In a four-stage servo gearbox this compound gear drives the output wheel. Heights are from its underside.

- Runs on a fixed 1.5 mm hardened pin.
- Drives a PBT wheel: 30 teeth, module 0.55, 20°, shift −0.25, centre distance 11.0, height 0 to 5.4. Reduction 3:1.
- Driven by a PBT pinion: 9 teeth, module 0.4, shift +0.25, centre distance 9.0, height 5.4 to 9.1. Reduction 4:1.
- Both mates have stub teeth: addendum 0.9 and whole depth 2.0 modules.
- Torque through it: up to 0.22 N m in short stalls, at up to 185 rpm when free.
- Another gear's end face lies 0.08 mm below. Above, a 3.4 mm boss round the pin may come down as low as 8.28.
- The output shaft, 3.35 mm in radius, stands 11.0 mm away.
- Greased for life; 100,000 a year.

Stall torque puts 0.22 N m / 2.75 mm = 80 N on the small teeth, so the plastic has to be glass-filled. Both mates are PBT, and I choose PA6-GF30 so that like does not rub on like. The root stress is estimated at 84 MPa, against 110 for moist material, and has to be tested.

The pinion has 10 teeth and runs 5.7 mm up to the wheel, a little past its mate's face. The wheel has 36 teeth, a 3.4 mm face and a diameter of 14.9 mm, which clears the output shaft by about 0.2 mm.

Inside the wheel's rim a pocket leaves a 1.7 mm web. The hub ends at 8.2 mm, below the rim, so the boss above can reach down and support the pin close to the load. The bore is 1.53 mm, for 0.03 mm of play.

The mould parts between pinion and wheel. The gate sits on the pocket floor, where nothing rubs.

CAD program (CadQuery, mm):

```python
"""Third gear."""

import math
import cadquery as cq

DECK_Z = 21.5
DRAFT = 1
CORE_R = 0.4


class Stage:
    def __init__(self, pinion, wheel, module, face, shift, addendum, depth):
        self.pinion, self.wheel, self.module, self.face = pinion, wheel, module, face
        self.shift, self.addendum, self.depth = shift, addendum, depth


STAGES = [Stage(13, 59, 0.25, 1, 0.35, 1, 2.25), Stage(11, 49, 0.3, 1.8, 0.35, 1, 2.25),
          Stage(9, 36, 0.4, 3.4, 0.25, 0.9, 2), Stage(10, 30, 0.55, 5.4, 0.25, 0.9, 2)]
PRESSURE_ANGLE, BACKLASH, ROUND_ROOT = 20, 0.04, 0.45  # backlash of each mesh; height of the root's arc in modules
WHEEL_GAP = 0.3
RUNNING_PLAY = 0.03  # on the pins, from core pins ground to size; 1.3 degrees in all at the output
FIRST_Z = DECK_Z + WHEEL_GAP
SECOND_Z = FIRST_Z + STAGES[0].face + WHEEL_GAP
OUTPUT_Z = SECOND_Z + STAGES[1].face + WHEEL_GAP
THIRD_WHEEL_Z = OUTPUT_Z + STAGES[3].face + WHEEL_GAP
TRAIN_TOP_Z = THIRD_WHEEL_Z + STAGES[2].face
PIN_D = 1.5
PIN_LEAD_IN = 0.15
PIN_BORE = PIN_D + RUNNING_PLAY
THIRD_HUB_D = 4.2
THIRD_HUB_Z = 33.4
THIRD_RIM_D = 11
WEB = 1.7


def polar(radius, degrees):
    return radius * math.cos(math.radians(degrees)), radius * math.sin(math.radians(degrees))


def gear_outline(stage, teeth, shift, z, turn=0):
    """Involute teeth with fully rounded roots at height z, the first one `turn` degrees from +X."""
    pressure = math.radians(PRESSURE_ANGLE)
    base = stage.module * teeth / 2 * math.cos(pressure)
    tip = stage.module * (teeth / 2 + stage.addendum + shift)
    root = tip - stage.depth * stage.module
    foot = root + ROUND_ROOT * stage.module
    involute = lambda angle: math.tan(angle) - angle
    at_base = (math.pi / 2 + 2 * shift * math.tan(pressure) - BACKLASH / 2 / stage.module) / teeth + involute(pressure)
    half = lambda r: math.degrees(at_base - involute(math.acos(min(base / r, 1))))
    start = max(base, foot)
    radii = [start + (tip - start) * (k / 4) ** 1.5 for k in range(5)]
    pitch = 360 / teeth
    outline = cq.Workplane("XY", origin=(0, 0, z)).moveTo(*polar(foot, turn - half(start)))
    for k in range(teeth):
        middle = turn + 360 * k / teeth
        rising = [polar(r, middle - half(r)) for r in radii]
        falling = [polar(r, middle + half(r)) for r in reversed(radii)]
        if foot < base:
            outline = outline.lineTo(*rising[0])
        outline = (
            outline.spline(rising[1:], includeCurrent=True)
            .threePointArc(polar(tip, middle), falling[0])
            .spline(falling[1:], includeCurrent=True)
        )
        if foot < base:
            outline = outline.lineTo(*polar(foot, middle + half(start)))
        outline = outline.threePointArc(polar(root, middle + pitch / 2), polar(foot, middle + pitch - half(start)))
    return outline.close()


def pinion_outline(stage, z, turn=0):
    return gear_outline(stage, stage.pinion, stage.shift, z, turn)


def wheel_outline(stage, z):
    return gear_outline(stage, stage.wheel, -stage.shift, z)


def socket(d, mouth_z, end_z, lead):
    """A hole with a lead-in at its mouth."""
    lead_z = mouth_z + math.copysign(lead, end_z - mouth_z)
    return (
        cq.Workplane("XZ")
        .polyline([(0, mouth_z), (d / 2 + lead, mouth_z), (d / 2, lead_z), (d / 2, end_z), (0, end_z)])
        .close()
        .revolve(360, (0, 0), (0, 1))
    )


def ring_pocket(hub_d, rim_d, mouth_z, floor_z):
    """The drafted, round-cornered recess between a wheel's hub and its rim."""
    lean = abs(floor_z - mouth_z) * math.tan(math.radians(1.5 * DRAFT))
    return (
        cq.Workplane("XZ")
        .polyline([(hub_d / 2, mouth_z), (rim_d / 2, mouth_z), (rim_d / 2 - lean, floor_z), (hub_d / 2 + lean, floor_z)])
        .close()
        .revolve(360, (0, 0), (0, 1))
        .faces("<Z").edges("%CIRCLE").fillet(CORE_R)
    )


# pinion down, its underside at z = 0; the hub is sunk, so that the boss above bears long on the pin
under, hub, top = THIRD_WHEEL_Z - OUTPUT_Z, THIRD_HUB_Z - OUTPUT_Z, TRAIN_TOP_Z - OUTPUT_Z
gear = (
    pinion_outline(STAGES[3], 0, 180 / STAGES[3].pinion).extrude(under)
    .union(wheel_outline(STAGES[2], under).extrude(top - under))
    .cut(ring_pocket(THIRD_HUB_D, THIRD_RIM_D, top, under + WEB))
    .cut(cq.Workplane("XY", origin=(0, 0, hub)).circle(THIRD_HUB_D / 2 + 0.5).extrude(top - hub))
    .cut(socket(PIN_BORE, 0, hub, PIN_LEAD_IN))
)

result = gear
```
